Under a floor scrubber, the brush deck and the squeegee each hang on two swinging links, one above the other. This piece holds one end of the links' pins to the frame; a second one, 124 mm away, holds the other end.
- It joins the underside of a cross tube 40 mm wide (the datum). The tube's wall is 3 mm and its corners are rounded to 6 mm, so the middle 28 mm are flat.
- Two 12 mm pins lie across the machine, 25 and 85 mm below that face, under the tube's middle. They need not turn in this piece.
- If the deck catches on a sill, the lower pin pulls back with 2.1 kN and the upper one pushes ahead with 1.35 kN, per piece.
- Splashed with water and detergent.
- 1,600 a year.

The load lies in the plane of the pins' pull, so a flat plate on edge is enough. I cut it by laser from 6 mm S235, weld its foot to the tube and coat it with the frame.

The foot is 40 mm wide, the full width of the tube. There the moment is 2,100 × 85 − 1,350 × 25 = 144,750 Nmm, which gives 90 MPa on 1,600 mm³. At the upper hole, 2,100 × 60 Nmm on what the hole leaves gives 90 MPa, so neither section is wasted. The plate tapers to 32 mm at the tip and ends 16 mm past the lower pin, with rounded corners.

The foot's ends stand over the tube's rounded corners, and only 28 mm of it touch. Two welds with a 3 mm throat, one along each face, have 2 × 3 × 28² / 6 = 784 mm³ on that flat, which gives 185 MPa: too near the 235 MPa at which S235 yields. So the welds must run the full 40 mm and fill the gaps under both ends; then they have the plate's 1,600 mm³ and its 90 MPa.

The holes are 12.3 mm straight from the laser. The pins may sit loosely, since they need not turn here, and that saves reaming.

CAD program (CadQuery, mm):

```python
"""Link hanger, drawn lying flat: x = 0 is the tube's underside, and x runs down from it."""

import cadquery as cq

FRAME_TOP = 365
RAIL = (40, 80, 3)
RAIL_Z = FRAME_TOP - RAIL[1]
LINK_Z = (200, 260)
CHEEK_T = 6
LINK_PIN = 12

holes = [RAIL_Z - z for z in LINK_Z[::-1]]
end = holes[1] + 16
half_width = 20 if holes[0] < 40 else 34

plate = (
    cq.Workplane("XY")
    .polyline([(end, 16), (0, half_width), (0, -half_width), (end, -16)])
    .close()
    .extrude(CHEEK_T)
    .edges("|Z")
    .edges(">X")
    .fillet(14)
    .faces(">Z")
    .workplane(origin=(0, 0, 0))
    .pushPoints([(x, 0) for x in holes])
    .hole(LINK_PIN + 0.3)
)

result = plate
```
